Under the clear dome of a robot's head, one part must hold the dome up against its cover and line the gap round the turntable. Heights count from the underside of the dome's flange, radii from the pan axis. The flange reaches a radius of 115 mm and rests on a 3 mm foam gasket, to be squeezed to 2 mm. Above it the dome's inside is a sphere of 106.8 mm radius, centred 4 mm below the datum.

The turntable has a radius of 80 mm and lies between −19 and −16 mm. The cover offers eight bosses with 2.3 mm holes, facing down at −11 mm, on a radius of 121 mm, at 10, 38, 80 and 140° to each side of the front. Its wall begins at 126 mm. Its roof is cut out round the dome, 109.5 mm from the dome's centre; the top of that edge lies 6 mm above the datum in front and climbs with the roof to some 50 mm behind. A hand may lean on the dome with 200 N. Twenty a year; visible through the dome.

Clamp, funnel and trim are one sintered PA12 piece, painted; cut separately they would need joints in plain sight.

A funnel rises from a bore of 82 mm radius, 2 mm clear of the turntable, to a flange of 116 mm radius. The flange's top lies at −2 mm, which squeezes the gasket as asked. A 2 mm liner follows the inside of the dome with 0.8 mm of play and rises to the roof line, hiding the cover's cut edge at the sides and behind. For nearly 50° to each side of the front that line runs below the flange, so a liner that only followed it would be missing there and leave the cover's edge in sight, up to 6 mm above the datum. Just beyond, it would still be lower than that edge. The liner therefore rises to at least 6 mm above the datum all round, level with the top of the edge in front.

Eight lugs, 12 mm wide and 6 mm thick, meet the bosses. Inside the screws each deepens into a gusset that runs under the funnel.

If the two front lugs took the whole 200 N, each would carry 100 N about 10 mm from its screw, at the middle of the gasket. Through the 3.4 mm hole the section modulus is 52 mm³, so the stress is 19 MPa. PA12 takes about 45.

CAD program (CadQuery, mm):

```python
"""Well ring. Lines the well round the turntable, and clamps the dome's flange under the cover. Eight gusseted lugs, all round, take a hand that leans on the dome.
Drawn in its place in the robot: z counts from the floor, the underside of the dome's flange is at z = 584, the pan axis at y = 34, and the front is toward -y."""

import cadquery as cq

SIDES = (1, -1)  # the robot's left (+x) and right
FAR = 400
ROOF = ((-230, 302), (-199, 356), (-164, 410), (-128, 464), (-92, 517), (-60, 562), (-28, 595), (8, 615), (55, 628), (128, 636), (200, 635), (275, 624))  # centre line of the cover's front and top: y, z
CROWN = ((0, 0), (45, 1), (85, 5), (110, 10), (130, 17), (150, 29), (170, 46), (195, 72))  # x, fall of the roof
PAN_Y = 34
DOME_R, DOME_Z, DOME_T, DOME_FOOT, DOME_FLANGE = 109, 580, 2.2, 584, 115
RING_ANGLES = (10, 38, 80, 140)
RING_R = 121
RING_LUG = (12, 567, 6)
NECK_SHOULDER = 565
TABLE_R = 80
EDGE_Z = 590  # top of the cover's edge round the dome, in front


def between(rows, at):
    """A row at any height, on smooth curves through the given rows."""
    k = min(max(sum(r[0] <= at for r in rows) - 1, 0), len(rows) - 2)
    a, b = rows[k], rows[k + 1]
    h, before, after = b[0] - a[0], rows[max(k - 1, 0)], rows[min(k + 2, len(rows) - 1)]
    t = (at - a[0]) / h
    return [(1 + 2 * t) * (1 - t) ** 2 * a[i] + t * (1 - t) ** 2 * h * (b[i] - before[i]) / (b[0] - before[0]) + t * t * (3 - 2 * t) * b[i] + t * t * (t - 1) * h * (after[i] - a[i]) / (after[0] - a[0])
            for i in range(1, len(a))]


def sky():
    """All that lies above the crowned roof."""
    line, count, wires = cq.Edge.makeSpline([cq.Vector(0, y, z) for y, z in ROOF]), 22, []
    falls = [(x, -between(CROWN, abs(x))[0]) for x in range(-195, 196, 15)]
    for k in range(count):
        along = line.tangentAt(k / (count - 1))
        plane = cq.Plane(origin=line.positionAt(k / (count - 1)), xDir=(1, 0, 0), normal=-along)
        section = (
            cq.Workplane(plane)
            .spline(falls, parameters=list(range(len(falls))))
            .lineTo(195, 220)
            .lineTo(-195, 220)
            .close()
        )
        wires.append(section.val())
    return cq.Workplane(obj=cq.Solid.makeLoft(wires))


def dome_ball(radius):
    return (
        cq.Workplane("XY")
        .sphere(radius, angle1=-30)
        .rotate((0, 0, 0), (0, 0, 1), -90)
        .translate((0, PAN_Y, DOME_Z))
    )


top, low, wall, (width, foot, thick) = DOME_FOOT - 2, NECK_SHOULDER, DOME_R - DOME_T - 0.8, RING_LUG
rim, knee = RING_R - DOME_FLANGE - 1, top - 2 - foot

lug = (
    cq.Workplane("YZ")
    .polyline([(-4, 0), (RING_R - TABLE_R - 8, 0), (RING_R - 103, knee), (rim, knee), (rim, thick), (-4, thick)])
    .close()
    .extrude(width / 2, both=True)
    .edges("|Z and <Y")
    .fillet(4)
    .faces("<Z")
    .workplane(origin=(0, 0, 0))
    .hole(3.4)
)

# rises inside the dome as far as the roof, and nowhere less than the cover's edge in front
above = cq.Workplane("XY", origin=(0, 0, EDGE_Z)).box(2 * FAR, 2 * FAR, 700 - EDGE_Z, centered=(True, True, False))
below = cq.Workplane("XY").box(2 * FAR, 2 * FAR, top - 1, centered=(True, True, False))
liner = dome_ball(wall).cut(dome_ball(wall - 2)).cut(sky().intersect(above)).cut(below)

p = (
    cq.Workplane("XZ", origin=(0, PAN_Y, 0))
    .polyline([(TABLE_R + 2, low), (TABLE_R + 7, low), (103, top - 3), (DOME_FLANGE + 1, top - 3), (DOME_FLANGE + 1, top), (102, top), (TABLE_R + 6, low + 3), (TABLE_R + 2, low + 3)])
    .close()
    .revolve(360, (0, 0, 0), (0, 1, 0))
    .union(liner)
)
for a in RING_ANGLES:
    for s in SIDES:
        p = p.union(
            lug.translate((0, -RING_R, foot))
            .rotate((0, 0, 0), (0, 0, 1), s * a)
            .translate((0, PAN_Y, 0))
        )

result = p
```
